A motor pinion needs its first driven gear, for 2.5:1 reduction in a greased gearbox. Datum: the motor's axis, at the inner end of the new gear's carrier.

The pinion is brass: 10 teeth, module 0.5, 20°, shifted by +0.4, and it covers z = −0.8 to 3.7. The carrier's axis is 8.75 mm away. The carrier is a hardened steel pinion with a spigot of 4.53 mm, 3 mm long, that ends at a shoulder; its own mesh starts at z = 4.2. The new gear must turn with it. A screw boss nearby leaves 7.4 mm of radius round the carrier's axis.

The motor stalls at 0.014 N m and runs at 5,000 rpm. 4,000 gears a year.

The ratio asks for 25 teeth, and the centre distance agrees: 2 × 8.75 / 0.5 − 10 = 25. As the pinion is shifted out by 0.4, this gear is shifted in by the same amount. Its tip radius is 0.5 × (12.5 + 1 − 0.4) = 6.55 mm, inside the 7.4 mm allowed.

At stall the teeth carry 0.014 / 0.0025 = 5.6 N, so strength doesn't set the width. I make it 3 mm, the full length of the spigot, for the longest press fit; the pinion overlaps it at both sides.

Plain C45, turned from bar and hobbed, is enough against a brass pinion and needs no hardening. The bore is reamed to 4.5 mm, with a 0.3 mm lead-in on one face to start it on the spigot. Each flank pair is cut 0.02 mm thin for backlash.

CAD program (build123d, mm):

```python
"""First gear, drawn on its own axis and turned over: z = 0 is the face with the lead-in, which meets the carrier's shoulder at the brief's z = 3."""

import math
from build123d import *

UP = (Align.CENTER, Align.CENTER, Align.MIN)


def polar(radius, angle, centre=(0, 0)):
    return centre[0] + radius * math.cos(math.radians(angle)), centre[1] + radius * math.sin(math.radians(angle))


LEAD_IN = 0.3  # at the bore's mouth, on one face
MODULE, PRESSURE_ANGLE, SHIFT = 0.5, 20, 0.4  # pinions are shifted out and wheels in
BACKLASH = 0.02  # off the thickness of each tooth
FIRST_TEETH = 25
GEAR_W = 3
SPIGOT_D = 4.5


def tip_radius(teeth, shift):
    return MODULE * (teeth / 2 + 1 + shift)


def gear_outline(teeth, shift):
    """Involute teeth with fully rounded roots, the first tooth on +x."""
    angle = math.radians(PRESSURE_ANGLE)
    involute = lambda a: math.tan(a) - a
    base_r, tip_r = MODULE * teeth / 2 * math.cos(angle), tip_radius(teeth, shift)
    half = lambda r: math.degrees((math.pi / 2 + 2 * shift * math.tan(angle) - BACKLASH / MODULE) / teeth + involute(angle) - involute(math.acos(min(base_r / r, 1))))
    radii, pitch = [base_r + (tip_r - base_r) * share for share in (0, 0.1, 0.35, 0.65, 1)], 360 / teeth
    with BuildSketch() as outline:
        with BuildLine():
            for middle in (pitch * k for k in range(teeth)):
                for way in (-1, 1):
                    Spline(*[polar(r, middle + way * half(r)) for r in radii])
                ThreePointArc(*[polar(tip_r, middle + way * half(tip_r)) for way in (-1, 0, 1)])
                ThreePointArc(polar(base_r, middle + half(base_r)), polar(tip_r - 2.25 * MODULE, middle + pitch / 2), polar(base_r, middle + pitch - half(base_r)))
        make_face()
    return outline.sketch


teeth = FIRST_TEETH
shift = -SHIFT
width = GEAR_W
bore = SPIGOT_D

with BuildPart() as gear:
    extrude(gear_outline(teeth, shift), amount=width)
    Cylinder(bore / 2, width, align=UP, mode=Mode.SUBTRACT)
    Cone(bore / 2 + LEAD_IN, bore / 2, LEAD_IN, align=UP, mode=Mode.SUBTRACT)

result = gear.part
```
